- Closes the back of a robot's hip drive, over its circuit board. Dry indoor use, so it needn't seal.
- Datum: rear face of the drive's end shield, z outward.
- End shield: 91.97 across, 1.5 thick. The motor housing, 94 across, lies under it at z = -1.5, with six M3 threads on an 86 circle, from 30 degrees.
- Board: 75.6 across, top at z = 5.9, with upright parts and plugs above it; leave 14 mm.
- Cable: a bundle of twelve wires leaves toward the back, about 33 mm off the axis at +x, and needs room to bend.
- Room: the drive slides into a 94.2 bore, and another drive stands close behind, so nothing may pass z = 22.5.
- Four per robot, 200 a year.

I turn it as a thin pot with a brim, in 6061-T6. The pot is 80 outside and 77 inside, which clears the board by 0.7 all round, and its lid is 1.5 thick with its outer face at z = 21.5. That leaves 14.1 mm over the board and 1 mm to the limit behind.

The brim is 94 across and 3.5 thick. Six M3 screws pass through it and the end shield into the housing, so one set holds both. A skirt 1 mm thick reaches down round the shield and centres the cap on it; it stops 0.1 short of the housing, so the brim seats first.

One window, 20 wide, is milled through both the side wall and the lid, from 27 mm off the axis outward. That gives the bundle room to bend as it leaves.

The part in FreeCAD (millimetres):

```python
"""Large cap. Closes the board's room, centred by its skirt on the end shield. Drawn from the drive's output face, with z toward the lid: the brief's datum, the rear face of the end shield, lies at z = 77.5 here. The options journal and through, for a bearing's journal and a cable hole on the axis, are off for this cap."""

import math
import FreeCAD as App
import Part
from FreeCAD import Vector

CLEARANCE = {2.5: 2.9, 3: 3.4, 4: 4.5, 5: 5.5, 6: 6.6}
BOARD = 1.6
CAP_LID = 1.5
CAP_SKIRT = 1

od = 94
length = 99
case = 86  # bolt circle
gear_end = 35
stack = 25
winding = 5  # height of the end windings
cap = 80
window = 20
thread = 3  # of the screws that close it
cap_angles = (30, 90, 150, 210, 270, 330)

floor = gear_end + 2.5
stack_start = floor + 1 + winding
stack_end = stack_start + stack
rim = stack_end + max(winding + 2.5, 6.5)
shield = rim + 1.5
board = shield + 4.3
board_top = board + BOARD


def polar(radius, angle):
    return radius * math.cos(math.radians(angle)), radius * math.sin(math.radians(angle))


def turned(profile):
    """Revolves the corners (diameter, z) about z."""
    points = [Vector(d / 2, 0, z) for d, z in profile]
    face = Part.Face(Part.makePolygon(points + points[:1]))
    return face.revolve(Vector(0, 0, 0), Vector(0, 0, 1), 360)


inside, lid = cap - 3, length - CAP_LID
grip = 5
brim = rim + grip

# Lid, wall, brim and skirt, with chamfers of 0.3 on the brim and 1 on the lid
body = turned([
    (inside, shield),
    (od - 2 * CAP_SKIRT, shield),
    (od - 2 * CAP_SKIRT, rim + 0.1),
    (od, rim + 0.1),
    (od, brim - 0.3),
    (od - 2 * 0.3, brim),
    (cap, brim),
    (cap, length - 1),
    (cap - 2 * 1, length),
    (0, length),
    (0, lid),
    (inside, lid),
])

# Window through the lid and the wall
u0 = cap / 2 - 13
opening = Part.makeBox(od - u0, window, length + 1 - board_top, Vector(u0, -window / 2, board_top))
upright = [e for e in opening.Edges if e.BoundBox.ZLength > 1]
opening = opening.makeFillet(4.2, upright)

# Clearance holes
holes = [
    Part.makeCylinder(CLEARANCE[thread] / 2, grip + 1, Vector(*polar(case / 2, a), rim))
    for a in cap_angles
]

result = body.cut([opening] + holes).removeSplitter()
Part.show(result)
```
